One hand tightens a mini bench vise by this knob while the other holds the work. The knob stays on its steel lead screw for life.

Requirements, measured along the screw from the front face of its collar:

- The zinc-plated screw has a collar 11 mm across from 0 to 6.75 mm, then a hexagon 12 mm across flats to 13.75 mm, where it ends.
- The first 0.75 mm of the collar must stay bare.
- With the vise shut, the vise body ends about 3 mm in front of the collar face.
- The screw axis is 24 mm above the bench, and fingers need room below the knob.
- Torque: 2 N m in normal use, 3 N m from a strong hand, in both directions.
- Oily or dusty fingers must not slip.
- No tool and no loose fastener.
- Quantity: 50,000 a year.

The knob must pass 3 N m to a hexagon and never come loose, so I mould it in PA6 directly over the screw's head. The hexagon keys it against turning, and its shoulder over the collar holds it along the axis. Three millimetres of plastic close over the end.

Six lobes on a 34.5 mm circle, with flutes 2.5 mm deep, give oily fingers an edge to push on. At 3 N m the rim force is 3,000 / 17.25 = 174 N. The rim stays only 6.75 mm above the bench. A finger is about 15 mm thick, so the room below the knob is some 8 mm short. A knob small enough to cure that would be too small to grip, so the vise must be fixed with its knob end flush with the bench's edge, and its instructions must say so: the whole knob then turns beyond the bench.

A solid star would be thick enough to sink and cool slowly. A ring-shaped dish on the screw side leaves a 3 mm outer web, a hub about 17 mm across and a thin fluted rim. The dish and the rim are drafted along the axis so that the mould opens in a straight pull. The hub projects 6.5 mm ahead of the lobes, which keeps the fingers away from the vise body.

The part in CadQuery (millimetres):

```python
"""Knob: z runs outward along the screw from the hub's front face, 0.75 mm behind the collar's front face.

THREAD_END, HEAD_AT and HUB_AT are measured from the screw's far tip.
"""

import cadquery as cq
from math import radians, tan

DRAFT, CORE_DRAFT = 2, 3
SLOPE = tan(radians(DRAFT))
EDGE_R = 0.8
WALL = 3
PITCH, THREAD_END = 1.5, 81  # ISO 261 M10, rolled
HEAD_AT, HEAD_AF, HEAD_H = 90, 12, 7
COLLAR_D = 11  # the knob's mould seals on its face and rim
HUB_AT = THREAD_END + 2 * PITCH
NOSE_D, NOSE_L, HUB_D, HUB_ROOT_D, HUB_L, HUB_R = 15, 1.5, 17, 18, 6.5, 0.4
KNOB_D, KNOB_H, KNOB_DRAFT, LOBES, LOBE_R = 34.5, 16, 1, 6, 1.5
FLUTE_R, FLUTE_DEPTH = 9, 2.5
DISH_D = 26.5
DISH_FLOOR = KNOB_H - WALL


def star(inset=0):
    """The knob's lobed outline, drawn in by inset all round."""
    return (
        cq.Sketch()
        .circle(KNOB_D / 2 - inset)
        .parray(KNOB_D / 2 + FLUTE_R - FLUTE_DEPTH, 0, 360, LOBES)
        .circle(FLUTE_R + inset, mode="s")
        .reset()
        .vertices()
        .fillet(LOBE_R - inset)
    )


# Lobed rim, narrowing downward from the top face
rim_h = KNOB_H - HUB_L
rim_inset = rim_h * tan(radians(KNOB_DRAFT))
knob = (
    cq.Workplane("YX", origin=(0, 0, KNOB_H))
    .placeSketch(star(), star(rim_inset).moved(cq.Location(cq.Vector(0, 0, rim_h))))
    .loft(ruled=True)
    .faces("<Z")
    .edges()
    .fillet(EDGE_R)
)

# Dish round the hub
dish_floor_r = DISH_D / 2 - (DISH_FLOOR - HUB_L) * tan(radians(CORE_DRAFT))
dish = (
    cq.Workplane("XZ")
    .polyline([(0, HUB_L), (DISH_D / 2, HUB_L), (dish_floor_r, DISH_FLOOR), (0, DISH_FLOOR)])
    .close()
    .revolve(360, (0, 0, 0), (0, 1, 0))
    .faces(">Z")
    .edges()
    .fillet(EDGE_R)
)
knob = knob.cut(dish)

# Stepped hub
hub = (
    cq.Workplane("XZ")
    .polyline([(0, 0), (NOSE_D / 2, 0), (NOSE_D / 2 + NOSE_L * SLOPE, NOSE_L), (HUB_D / 2, NOSE_L),
               (HUB_ROOT_D / 2, DISH_FLOOR), (0, DISH_FLOOR)])
    .close()
    .revolve(360, (0, 0, 0), (0, 1, 0))
    .edges("%CIRCLE")
    .edges("not >Z")
    .fillet(HUB_R)
)
root = HUB_ROOT_D / 2 + 0.5
knob = (
    knob.union(hub)
    .edges(cq.selectors.BoxSelector((-root, -root, DISH_FLOOR - 0.1), (root, root, DISH_FLOOR + 0.1),
                                    boundingbox=True))
    .fillet(EDGE_R)
)

# The hexagon head keys the knob
head_z = HEAD_AT - HUB_AT
collar = cq.Workplane("XY").circle(COLLAR_D / 2).extrude(head_z)
head = (
    cq.Workplane("XY", origin=(0, 0, head_z))
    .polygon(6, HEAD_AF, circumscribed=True)
    .extrude(HEAD_H)
    .rotate((0, 0, 0), (0, 0, 1), 30)
)

result = knob.cut(collar.union(head))
```
